Spot welder electrodes wear, so users often loosen, slide and replace them. This part clamps one electrode to the end of its arm.

- The electrode is a round copper rod, 16 mm in diameter, that crosses the arm's axis at a right angle.
- The arm is 38 mm brass bar. Its end face stops 0.5 mm short of the electrode's axis and has a matching half-round seat.
- Two M6 threads in the arm's end lie 12.5 mm either side of the arm's axis, in line across the electrode. M6 × 30 socket screws, with heads 10 mm across, fit them.
- Welding pushes along the electrode with 1,500 N, and it must not slip.
- The part must not stand out beyond the arm's outline, where it would catch the sheets.
- It gets hot and carries some current.
- Two per machine; 600 a year.

Slip is the governing case. Two M6 screws at a modest 6 kN each press the rod between two seats. With a friction of 0.15 on both sides they hold 3.6 kN, more than twice the 1,500 N push.

That works only if cap and arm never touch. The cap's face also stops 0.5 mm short of the electrode's axis, so a 1 mm gap stays open and all the screw force goes into the rod.

The cap is free-cutting brass C360, parted off the same 38 mm bar as the arm, so it keeps the arm's outline and conducts as well. It is 22 mm long. The 16 mm seat is milled across it, and the screws pass through 6.4 mm holes. Counterbores of 10.4 mm sink the heads by 3 mm, which leaves 19 mm of length under them. The screws then engage 10 mm of thread in the arm.

The part in CadQuery (millimetres):

```python
"""Cap."""

import cadquery as cq

ARM_D = 38
CAP_L = 22
CLAMP_GAP = 1
CAP_SCREW_X, CAP_SINK = 12.5, 3
ELECTRODE_D = 16

CAP_SCREWS = [(x * CAP_SCREW_X, 0) for x in (-1, 1)]
EDGE = 0.5

cap = (
    cq.Workplane("XY", origin=(0, 0, CLAMP_GAP / 2))
    .circle(ARM_D / 2)
    .extrude(CAP_L)
    .faces(">Z")
    .edges()
    .chamfer(EDGE)
    .faces(">Z")
    .workplane(origin=(0, 0, 0))
    .pushPoints(CAP_SCREWS)
    .cboreHole(6.4, 10.4, CAP_SINK)
)

electrode = cq.Workplane("XZ").circle(ELECTRODE_D / 2).extrude(ARM_D, both=True)

result = cap.cut(electrode)
```
